Seven grooved rolls straighten 12 mm wire in the horizontal plane, on a common plate whose top face lies 25 mm under it. Up the wire from the outlet roll, four adjustable rolls stand at 0, 165, 330 and 495 mm, 50 mm to the near side, on slides 35.9 mm wide and 44 long that move 8 mm toward the wire and 16 away, each pushed from the near edge by an M12 screw; three fixed rolls stand at 82.5, 247.5 and 412.5 mm, 50 mm to the far side, on M20 bolts that reach 23 mm into the plate. Two bearers 12.7 mm thick run below from 15 to 535 mm, starting 107.3 mm to the near and 90 to the far side, and another plate fills the far corner up to 15 mm along, from 25 mm off the wire; a roll may see 7 kN, and 20 are made yearly.

The roll load follows from bending the wire fully at each roll: at an assumed yield of 500 N/mm² its moment is 12³/6 x 500 = 144 N m, and 4 x 144 / 0.0825 m = 7.0 kN.

The plate is 25.4 mm S235. That holds the 23 mm of bolt thread, and leaves 6.7 mm of steel above and below the M12 threads in its edge. Each of these runs 34 mm to its window.

The outline is plasma-cut, but the windows are milled, because they guide the slides with only 0.1 mm of play. They are 36 x 80 mm with 6 mm corners; the slides have their travel before they meet those radii. The windows end 13 mm short of the near bearer.

A notch in the far corner clears the neighbouring plate by 2 mm both ways. The plate is welded to its bearers and painted with the stand. Its windows and threads are masked for that, as a coat of 0.06 mm on both walls of a window would take 0.12 mm, more than the slides' play.

CAD program (CadQuery, mm):

```python
"""Flat roll plate. Its top face is z = 0, and the wire runs above y = 0, with the near side toward +y. The outlet roll is at x = -2975, and x falls up the wire."""

import cadquery as cq

STAND_X = (2900, 3710)
ROLL_OFFSET = 50
ROLL_PITCH = 165
ROLL_STANDOFF = 25
ROLL_PLATE = 25.4

NEAR_ROLLS, FAR_ROLLS = [2975 + k * ROLL_PITCH for k in range(4)], [2975 + (k + 0.5) * ROLL_PITCH for k in range(3)]
SLIDE_W, SLIDE_L, BANK_EDGE = 36, 44, 128
ROLL_SCREW = 20
ROLL_ADJUSTER = 12
RISER_X = (2990, 3510)


def roll_seats(sliding, fixed):
    slides = (
        cq.Workplane("XY")
        .pushPoints([(x, ROLL_OFFSET + 4) for x in sliding])
        .rect(SLIDE_W, SLIDE_L + 36)
        .extrude(-ROLL_PLATE)
        .edges("|Z")
        .fillet(6)
    )
    adjusters = (
        cq.Workplane("XZ", origin=(0, BANK_EDGE, 0))
        .pushPoints([(x, -ROLL_PLATE / 2) for x in sliding])
        .circle(ROLL_ADJUSTER / 2)
        .extrude(40)
    )
    screws = (
        cq.Workplane("XY")
        .pushPoints([(x, -ROLL_OFFSET) for x in fixed])
        .circle(ROLL_SCREW / 2)
        .extrude(-ROLL_PLATE)
    )
    return slides, adjusters, screws


x, y = -RISER_X[0] - 2, 2 - ROLL_STANDOFF  # the notch clears the upright plate
plate = (
    cq.Workplane("XY")
    .polyline([(-RISER_X[1], -110), (x, -110), (x, y), (-STAND_X[0], y), (-STAND_X[0], BANK_EDGE), (-RISER_X[1], BANK_EDGE)])
    .close()
    .extrude(-ROLL_PLATE)
)
for seat in roll_seats([-x for x in NEAR_ROLLS], [-x for x in FAR_ROLLS]):
    plate = plate.cut(seat)

result = plate
```
